Ahead of a right-handed, three-bladed underwater propeller, this part must carry the duct from the fixed seal housing and disturb the inflow little; take the full 650 N of thrust as its axial load, in seawater, for 30 a year. Counting z aft, the seal housing is 54.96 mm in diameter and ends at z 569 with seven M4 threads on a 45 mm circle from -52.8°, a 32 mm seal turns inside out to z 587, and the propeller follows with a 34 mm boss from z 590 and a 60 mm hub from z 596, while a fairing 64 mm across ends at z 565.7. The duct's inner face is a cone of radius 83.9 mm at z 568.5 and 75.4 at z 600, and M2.5 screws come in through it at z 572.5 and 578, at seven places from -78.5°.

Seven vanes match the seven screw places. Seven and three share no factor, so the blades never pass several vanes at the same moment. A 4° lean gives the water a little swirl against the propeller's.

Each vane is 21 mm long and 6.2 thick. The thickness leaves about 1.2 mm of metal, at the closest, beside the M2.5 threads in its tip. If the duct passes all 650 N, each vane takes 93 N at 51 mm from the hub, and 4,740 / (0.098 × 6.2 × 21²) is 18 MPa. Root fillets of 3.3 mm spread that and suit a ball cutter.

The 62 mm hub continues the fairing's line and stops 1 mm short of the propeller. Its 36 mm bore clears the turning seal by 2 mm and the boss by 1 mm. A 55 mm recess centres it on the seal housing.

It is milled in one piece from 6061-T6, which avoids seven separate joints, and anodised.

The model, in FreeCAD:

```python
"""Vane ring."""

import math
import FreeCAD as App
import Part
from FreeCAD import Vector


def circle_of(count, radius, start=0.0):
    """Places evenly spaced on a circle."""
    turns = [math.radians(start + 360 * k / count) for k in range(count)]
    return [(radius * math.cos(t), radius * math.sin(t)) for t in turns]


EDGE = 0.5
PITCH = {2.5: 0.45, 3: 0.5, 4: 0.7, 5: 0.8, 6: 1, 8: 1.25, 10: 1.5, 12: 1.75, 20: 2.5}
CLEARANCE = {2.5: 2.9, 3: 3.4, 4: 4.5, 5: 5.5, 6: 6.6, 8: 9}
COUNTERBORE = {2.5: 4.9, 4: 7.5, 5: 9.5, 6: 10.5, 8: 14}
CARRIER_D = 55
CARRIER_END_Z = 569
DUCT_Z = (566, 658.5)
DUCT_CONE = ((83.9, 568.5), (75.4, 600))
VANE_COUNT, VANE_START, DUCT_SCREWS = 7, -78.5, ((90.3, 572.5), (90, 578))
VANE_HUB_D, VANE_HUB_Z, VANE_BORE, VANE_SEAT_Z = 62, (DUCT_Z[0], 595), 36, 585
VANE_SCREWS = circle_of(VANE_COUNT, 22.5, VANE_START + 180 / VANE_COUNT)
VANE_CHORD, VANE_T, VANE_SWIRL, VANE_ROWS = 21, 6.2, 4, ((26, 580.7), (87, 578.3))  # rows: radius, z of mid-chord
ROOT_FILLET = 3.3
ORIGIN, AXIS_Z = Vector(0, 0, 0), Vector(0, 0, 1)


def disc(d, z0, z1, x=0, y=0):
    return Part.makeCylinder(d / 2, z1 - z0, Vector(x, y, z0))


def tap_drill(m, pitch=None):
    return {2.5: 2.05, 8: 6.8}.get(m, m - (pitch or PITCH[m]))


def tapped(m, face, direction, depth):
    """Blind thread from the point face along direction. The drill goes two pitches further."""
    return [
        Part.makeCylinder(m / 2, depth, face, direction),
        Part.makeCylinder(tap_drill(m) / 2, depth + 2 * PITCH[m], face, direction),
    ]


def counterbored(m, z0, seat, z1, at):
    """Holes for cap screws that come from z1 and bear at seat."""
    holes = []
    for x, y in at:
        holes.append(disc(CLEARANCE[m], z0, z1, x, y))
        holes.append(disc(COUNTERBORE[m], seat, z1, x, y))
    return holes


def blade_section(x, z, chord, thickness, angle):
    """A teardrop across the radius at x, nose forward; its chord leans from +z toward +y by angle."""
    turns = [math.pi / 2 + 2 * math.pi * k / 28 for k in range(28)]
    points = [(thickness / 2.06 * math.copysign(abs(math.sin(t)) ** 0.8, math.sin(t)) * (1 - 0.25 * math.cos(t)), chord / 2 * math.cos(t)) for t in turns]
    place = App.Placement(Vector(x, 0, z), App.Rotation(Vector(1, 0, 0), -angle))
    curve = Part.BSplineCurve()
    curve.interpolate(
        Points=[place.multVec(Vector(0, y, h)) for y, h in points],
        PeriodicFlag=True,
        Parameters=[float(k) for k in range(29)],
    )
    return Part.Wire([curve.toShape()])


def bladed(hub, blade, count, start, hub_d):
    """Sets the blades round the hub and blends their roots."""
    blades = [blade.rotated(ORIGIN, AXIS_Z, start + 360 * k / count) for k in range(count)]
    part = hub.multiFuse(blades).removeSplitter()
    roots = [
        e for e in part.Edges
        if isinstance(e.Curve, Part.BSplineCurve)
        and all(abs(math.hypot(p.x, p.y) - hub_d / 2) < 0.01 for p in e.discretize(7))
    ]
    return part.makeFillet(ROOT_FILLET, roots)


def duct_cone(z):
    (r0, z0), (r1, z1) = DUCT_CONE
    return r0 + (r1 - r0) * (z - z0) / (z1 - z0)


def make_vane_ring():
    """Seven vanes carry the duct and give the water a little swirl against the propeller's."""
    z0, z1 = VANE_HUB_Z
    vane = Part.makeLoft([blade_section(x, z, VANE_CHORD, VANE_T, VANE_SWIRL) for x, z in VANE_ROWS], True, True)
    # The cone's seam is turned away from the vane
    duct = Part.makeCone(duct_cone(z0), duct_cone(z1), z1 - z0, Vector(0, 0, z0)).rotated(ORIGIN, AXIS_Z, 180)
    vane = vane.common(duct)

    # The hub's seam lies midway between two vanes
    hub = disc(VANE_HUB_D, z0, z1).rotated(ORIGIN, AXIS_Z, VANE_START + 180 / VANE_COUNT)
    ring = bladed(hub, vane, VANE_COUNT, VANE_START, VANE_HUB_D)
    ring = ring.cut(disc(CARRIER_D, z0, CARRIER_END_Z))
    ring = ring.cut(disc(VANE_BORE, z0, z1))
    # Chamfer at the mouth of the carrier's seat
    ring = ring.cut(Part.makeCone(CARRIER_D / 2 + EDGE, CARRIER_D / 2, EDGE, Vector(0, 0, z0)))
    ring = ring.cut(counterbored(4, CARRIER_END_Z, VANE_SEAT_Z, z1, VANE_SCREWS))

    threads = []
    for r, z in DUCT_SCREWS:
        for x, y in circle_of(VANE_COUNT, r - 5, VANE_START):
            threads += tapped(2.5, Vector(x, y, z), Vector(-x, -y, 0), 10)
    return ring.cut(threads)


result = make_vane_ring()
Part.show(result)
```
